A tracked robot carries its batteries at the front, on a deck that also joins its two side frames. Please design that deck; we build one.

Zero is the front end of the upper rails, on the centreline, at the rails' top.
- The rails' flat tops are 25 mm wide and 314 mm apart over their outsides. Each has an M6 thread 80 mm back, 143 mm from the centreline.
- Two batteries, each 138 x 65 mm and 1.9 kg, lie lengthwise side by side. Their common middle is 58 mm back and 34 mm to the right. Cable ties hold them, 5 mm wide, and each stands on a 2 mm pad of hook-and-loop tape, 50 mm wide, which keeps it from sliding.
- A plug, 61 mm back and 100 mm to the left, is tied on too, and so is a lead that runs under the deck, 51 mm back and 34 mm to the right.
- A stop switch's bracket needs an upright face in front, with two M4 screws 18 mm apart, 132 mm to the right and 12 mm down.

There is free room for 240 mm back. No die or bending tool will be paid for.

An upright face in front and a flat top can come ready-made: a stock aluminium sill section has both. I saw off 314 mm, the width over the rails, and only drill it.

The section is 144 mm deep and 3 mm thick. Its dropped edge, 27 mm high, hooks over the rails' front ends and takes the switch's screws in two 4.5 mm holes. The lip at the back stands 13 mm high and stops a battery that slips rearward. The batteries overhang the front face by 8 mm, which their ties allow.

The batteries hardly load it. Their 37 N at the middle of a 264 mm span is 2.4 N m, about 11 MPa in the flat part alone. How the dropped edge bears a shove on the switch has to be tested.

Two 6.6 mm holes take the frame bolts. Eight 6 mm holes pass the ties: four for the batteries, two for the plug, two for the lead.

CAD program (CadQuery, mm):

```python
"""Front deck. x = 0 is the outer face of its dropped edge, 3 mm ahead of the rails' front ends; x points forward, y to the left, and z = 0 is the rails' top."""

import cadquery as cq

RIGHT, LEFT = -1, 1
SIDES = (RIGHT, LEFT)
CLEAR = {4: 4.5, 5: 5.5, 6: 6.6, 10: 10.5}
rail_length = 914
rail_x = 54  # the rails' middle, ahead of the middle axle
frame_half = 157
frame_bottom, frame_height = 72, 76
frame_top = frame_bottom + frame_height
rail_front = rail_x + rail_length / 2
bolt_gauge = 14  # holes from the heel of the angle
flange_y = frame_half - bolt_gauge
deck_width, deck_t, deck_lip, deck_drop, deck_foot, deck_rib = 144, 3, 13, 27, 9, 2.5
deck_groove_at, deck_groove = 39, 0.6
front_edge = rail_front + deck_t
front_deck_bolt_x, rear_deck_bolt_x, rear_deck_extra_x = 431, -312, -276
battery_size = (138, 65, 93)
battery_y = -34
tie_t = 1.2
battery_tie_x = 448
battery_tie_foot = 56
tie_hole_d = 6
switch_y, switch_z = -132, 167
lead_tie_x, lead_tie_span = 460, 12  # holds the green lead up under the deck, between the batteries' pads
switch_screw_pitch = 18
switch_screw_drop = 31
connector_at = (450, 100)
deck_tie_span = 70


def corners(pitch_x, pitch_y, x=0, y=0):
    return [(x + i * pitch_x / 2, y + j * pitch_y / 2) for i in (-1, 1) for j in (-1, 1)]


deck_bolts = [(front_deck_bolt_x, s * flange_y) for s in SIDES] + [(rear_deck_bolt_x, s * flange_y) for s in SIDES] + [(rear_deck_extra_x, flange_y)]
deck_section = [
    (-deck_width, 0), (-deck_t, 0), (-deck_t, deck_t - deck_drop), (deck_foot, deck_t - deck_drop),
    (deck_foot, deck_t - deck_drop + deck_rib), (0, deck_t - deck_drop + deck_rib), (0, deck_t),
    (deck_groove - deck_groove_at, deck_t), (-deck_groove_at, deck_t - deck_groove), (-deck_groove - deck_groove_at, deck_t),
    (deck_rib - deck_width, deck_t), (deck_rib - deck_width, deck_t + deck_lip), (-deck_width, deck_t + deck_lip),
]
battery_tie_y = battery_size[1] + tie_t / 2
tie_holes = corners(2 * battery_tie_foot, 2 * battery_tie_y, battery_tie_x, battery_y) + [(connector_at[0] + s * deck_tie_span / 2, connector_at[1]) for s in (-1, 1)]
tie_holes += [(lead_tie_x, battery_y + s * lead_tie_span / 2) for s in SIDES]
switch_screws = [(switch_y + s * switch_screw_pitch / 2, switch_z - switch_screw_drop) for s in (-1, 1)]
front_deck_holes = [(CLEAR[6], [(x - front_edge, y) for x, y in deck_bolts if x > 0]), (tie_hole_d, [(x - front_edge, y) for x, y in tie_holes])]

section = cq.Workplane("XZ").polyline(deck_section).close().extrude(frame_half, both=True)
for d, places in front_deck_holes:
    section = section.cut(cq.Workplane("XY").pushPoints(places).circle(d / 2).extrude(deck_t))

edge_holes = (
    cq.Workplane("YZ")
    .pushPoints([(y, z - frame_top) for y, z in switch_screws])
    .circle(CLEAR[4] / 2)
    .extrude(-deck_t)
)

result = section.cut(edge_holes)
```
